An exoskeleton's ankle has no motor. Friction keeps the toe up: a 3 mm spring steel plate is pressed between two of these parts, one on each face, and swings through about 30° at every step, 51° at most. The feel has to stay even, without sticking when the foot starts to move.

Each part sits round a bush 17.94 mm in diameter. On its other side lies either an anodised aluminium face or a rubber washer of 35 mm outside diameter, which presses the stack with roughly 350 N. A 6 mm stop pin stands 22 mm from the axis and passes by the part's edge. The stack allows exactly 1 mm for each.

Dust and a little bush grease will get in. Make 80 a year.

Steel on anodised aluminium would scuff the coating and stick, so the part has to be a smooth bearing plastic. Acetal's static friction is close to its sliding friction, which gives the even start that the ankle needs.

It is a plain flat ring, cut from 1 mm sheet. The sheet's own thickness is the size that matters, so nothing needs machining on the faces.

The 18.3 mm bore turns freely round the bush. The outside is 36 mm: it covers the whole rubber washer and stays 1 mm inside the stop pin, whose near edge is 19 mm from the axis.

That leaves 755 mm² of face. At 350 N the pressure is about 0.5 MPa, low for acetal, so wear should be slow. Both faces are alike, so the ring fits on either side of the plate and either way up.

The model, in OpenSCAD:

```openscad
// Friction spacer.

$fn = 96;

SPACER_D = 36;
SPACER_THICK = 1;
PIVOT_D = 18;

eps = 0.01;

module ring(bore, outside, z0, z1) {
    translate([0, 0, z0])
        difference() {
            cylinder(d = outside, h = z1 - z0);
            translate([0, 0, -eps])
                cylinder(d = bore, h = z1 - z0 + 2 * eps);
        }
}

ring(PIVOT_D + 0.3, SPACER_D, 0, SPACER_THICK);
```
